The wrist of a 210 kg palletizing robot needs a base plate, 150 a year. Datum: the vertical tool axis and the plate's underside. A reducer hangs below, with a pilot of 124 mm, 7 mm high, a 145 mm flange and M6 screws on a 135 mm circle. Its motor stands on top: 60 mm square, pilot 50 mm, four M5 on a 70 mm circle, sealed by an O-ring at its face. Both must run on one axis, and the grease between them must not leak.

Two cheeks, 144 mm apart, carry the plate at its sides, with their undersides level with its own. A terminal box, 50 mm deep, is centred 64 mm ahead, with M5 screws at 76 mm ahead and ±54 across. A stop bolts to the front edge with two M10 at ±44. The reducer also needs a grease inlet and outlet. An earth lead is held on top by an M6 screw, 50 mm behind the axis and 50 mm to the left. The load is 2,060 N, with 253 N m of peak torque.

Holes decide the thickness more than load does. 2,060 N in the middle of a 144 mm span is only 74 N m. But above the reducer's 8 mm deep seat, the blind M5 holes for the motor need 14.7 mm, and they mustn't break into the grease. So I start from 25.4 mm S355 plate and face it to 24.4, which leaves 16.4 there.

The outline is 166 × 144 mm, cut by plasma. It runs from 74 mm behind the axis, just past the reducer's flange, to 92 mm ahead, under the whole terminal box. Plasma leaves the edges a little bevelled, so the front one is cut 2 mm over and milled square for the stop.

Welding in the cheeks distorts the plate, so the reducer's face and both pilots are machined afterwards, from below in one set-up. That puts motor and reducer on one axis. The reducer's flange is 0.5 mm wider than the plate on each side, so the facing cut runs on under the cheeks.

The motor's seat is distorted too, which would tilt the motor and spoil the squeeze on its O-ring. So the plate is then laid on its new face, and the seat and the O-ring's groove are milled parallel to it from above, with a long cutter between the cheeks. Each side gives up half of the 1 mm.

A groove round the 50 mm bore takes the motor's O-ring. Two M6 holes at ±50 mm lead into the grease space for a nipple and a plug.

The part in build123d (millimetres):

```python
"""Wrist base."""

import math
from functools import cache
from build123d import *

T25 = 25.4
LEAD_IN = 0.8
FACED = 1  # taken off after welding, half from each side
METRIC = {4: (0.7, 4.5, 8, 7, 3), 5: (0.8, 5.5, 10, 8.5, 4), 6: (1, 6.6, 11, 10, 5), 8: (1.25, 9, 14.5, 13, 6), 10: (1.5, 11, 17.5, 16, 8),
          12: (1.75, 13.5, 20, 18, 10), 16: (2, 17.5, 26, 24, 14), 20: (2.5, 22, 33, 30, 17), 25: (1.5,), 32: (1.5,)}
WRIST_MOTOR = (60, 85, 54, 112, 50, 70, 5, 7, 14, 30, 5)


def toward(point, length, angle):
    return point[0] + length * math.cos(math.radians(angle)), point[1] + length * math.sin(math.radians(angle))


FORK_IN = 72
WRIST_X = 130
WRIST_BASE_X = (56, 222)
WRIST_BASE_T, WRIST_FRONT = T25 - FACED, WRIST_BASE_X[1] - WRIST_X
WRIST_PILOT = 124
WRIST_PCD = 135
MOTOR_O_RING = (54, 1.5)
MOTOR_GROOVE = (2, 1.1)
WRIST_PORT = 50
WRIST_EARTH = (-50, 50)
WRIST_STOP_SCREW = 44
WRIST_BOX = (90, 50, 55)
WRIST_BOX_X = 194
WRIST_BOX_LUG = -12
BOX_LUG = 9
UP, DOWN = (Align.CENTER, Align.CENTER, Align.MIN), (Align.CENTER, Align.CENTER, Align.MAX)
X, Y, Z = Vector(1, 0, 0), Vector(0, 1, 0), Vector(0, 0, 1)
SIDES = (-1, 1)


def at(x, y, z, way=Z, along=None):
    """A place whose z points that way, and whose x runs along."""
    return Location(Plane((x, y, z), x_dir=along or (Y if abs(way.X) > 0.9 else X - way * way.X), z_dir=way))


def circle(diameter, count, z=0.0, start=0.0, way=Z):
    """Places on a bolt circle."""
    return [at(*toward((0, 0), diameter / 2, start + 360 * k / count), z, way) for k in range(count)]


def outline(*corners, plane=Plane.XY):
    """A polygon; a third number rounds that corner."""
    with BuildSketch(plane) as sketch:
        Polygon(*[c[:2] for c in corners], align=None)
        for x, y, radius in (c for c in corners if len(c) > 2):
            fillet(sketch.vertices().sort_by_distance((x, y, 0))[0], radius)
    return sketch.sketch


def half_section(*corners):
    """The (radius, z) outline of a turned piece; a third number chamfers that corner."""
    with BuildSketch(Plane.XZ) as sketch:
        Polygon(*[c[:2] for c in corners], align=None)
        for r, z, size in (c for c in corners if len(c) > 2):
            chamfer(sketch.vertices().sort_by_distance((r, z, 0))[0], size)
    return sketch.sketch


def hole(*corners):
    """Cuts the (radius, z) outline of a hole at the current places."""
    with BuildPart(mode=Mode.PRIVATE) as room:
        revolve(half_section((0, 0), *corners), Axis.Z)
    add(room.part, mode=Mode.SUBTRACT)


def drilled(diameter, depth):
    Cylinder(diameter / 2, depth, align=DOWN, mode=Mode.SUBTRACT)


def tapped(size, depth, through=False):
    """A blind thread has three pitches of core hole and the drill's point beyond it."""
    if through:
        return drilled(size, depth)
    core, floor = (size - METRIC[size][0]) / 2, depth + 3 * METRIC[size][0]
    hole((size / 2, 0), (size / 2, -depth), (core, -depth), (core, -floor), (0, -floor - 0.6 * core))


def seat(diameter, depth):
    """A bore with a lead-in."""
    hole((diameter / 2 + LEAD_IN, 0), (diameter / 2, -LEAD_IN), (diameter / 2, -depth), (0, -depth))


def motor_screws(motor, z=0.0, way=Z):
    return circle(motor[5], 4, z, 45, way)


def box_lugs(size):
    return [s * (size[0] / 2 + BOX_LUG) for s in SIDES]


@cache
def make_wrist_base():
    rear, front, top = WRIST_BASE_X[0] - WRIST_X, WRIST_FRONT, WRIST_BASE_T
    with BuildPart() as base:
        extrude(outline((rear, -FORK_IN), (front, -FORK_IN, 15), (front, FORK_IN, 15), (rear, FORK_IN)), top)
        with Locations(at(0, 0, 0, -Z)):
            seat(WRIST_PILOT, 8)
        with Locations(*circle(WRIST_PCD, 8, 0, 22.5, -Z)):
            tapped(6, 14)
        with Locations((0, 0, top)):
            seat(WRIST_MOTOR[4], top)
            with Locations((0, 0, -MOTOR_GROOVE[1])):
                add(make_ring(MOTOR_O_RING[0], MOTOR_O_RING[0] + 2 * MOTOR_GROOVE[0], MOTOR_GROOVE[1]), mode=Mode.SUBTRACT)
            with Locations(*motor_screws(WRIST_MOTOR)):
                tapped(5, 11)
            with Locations(*[(WRIST_BOX_X - WRIST_X - WRIST_BOX_LUG, y) for y in box_lugs(WRIST_BOX)]):
                tapped(5, 11)
            with GridLocations(0, 2 * WRIST_PORT, 1, 2):
                tapped(6, top, through=True)  # the reducer's grease nipple and plug
            with Locations(WRIST_EARTH):
                tapped(6, 10)
        with Locations(*[at(front, s * WRIST_STOP_SCREW, top / 2, X) for s in SIDES]):
            tapped(10, 19)
    return base.part


@cache
def make_ring(bore, outer, width):
    with BuildPart() as ring:
        Cylinder(outer / 2, width, align=UP)
        Cylinder(bore / 2, width, align=UP, mode=Mode.SUBTRACT)
    return ring.part


result = make_wrist_base()
```
